Please design the holder for a small machine vision camera at the end of a level 30 mm square slot profile. The camera looks outward along the profile's axis.

Measure from the profile's sawn end. The camera's body starts 2 mm beyond it and is 42 mm long and 30 mm square, in line with the profile, so that their upright sides are flush. In that side it has two M3 threads on the centre line, 12 and 32 mm beyond the end. Its 4 mm cable comes straight out of the same side, also on the centre line, 25 mm beyond the end. The profile has a 6 mm slot along the same centre line. The camera weighs 170 g, with its lens reaching 93 mm out. It must be possible to level the picture's horizon line up or down slightly on assembly. Greenhouse air, slow motion, 20 pieces a year.

The two faces are flush, so a flat strip across them is enough, with no bend. I have it cut by laser from 3 mm 5052 sheet, then tumbled and anodised black.

It is 76 mm long: 34 mm lies on the profile and 42 mm reaches out over the camera. At 28 mm wide it stays inside both outlines. The sheet stands on edge, so the camera's weight acts across the 28 mm and not the 3 mm, and bending is negligible.

Two 3.4 mm holes take the camera's screws. On the profile there is a single 5.5 mm hole, 18 mm from the end. The camera's moment about it is only about 0.1 Nm, which one clamped M5 holds by friction. Before it is tightened, the tab turns on that screw, which gives the few degrees of tilt. Corners are rounded to 3 mm.

The camera's 4 mm cable comes out between the two M3 holes, where a solid tab would collide with it. So there is a slot 6 mm wide there, 25 mm beyond the profile's end, which runs in from one long edge and has its round end centred on the centre line. The cable slips in from the side, and 2.3 mm of sheet is left beside the nearer M3 hole. Past the slot's end the sheet is still 11 mm wide, and even the whole 0.1 Nm would stress it there by less than 2 N/mm².

The part in CadQuery (millimetres):

```python
"""Camera tab."""

import cadquery as cq

CLEARANCE = {3: 3.4, 5: 5.5}

TAB_SCREW = [(-18, 0)]
TAB_CAMERA_SCREWS = [(x, 0) for x in (12, 32)]
thickness = 3

# open to one long edge, so that the camera's cable slips in from the side
cable_slot = cq.Workplane("XY").center(25, 10).slot2D(20 + 6, 6, 90).extrude(thickness)

piece = (
    cq.Workplane("XY")
    .center(4, 0)
    .rect(76, 28)
    .extrude(thickness)
    .edges("|Z")
    .fillet(3)
    .cut(cable_slot)
)

result = (
    piece.faces(">Z")
    .workplane(origin=(0, 0, thickness))
    .pushPoints(TAB_SCREW)
    .hole(CLEARANCE[5])
    .faces(">Z")
    .workplane(origin=(0, 0, thickness))
    .pushPoints(TAB_CAMERA_SCREWS)
    .hole(CLEARANCE[3])
)
```
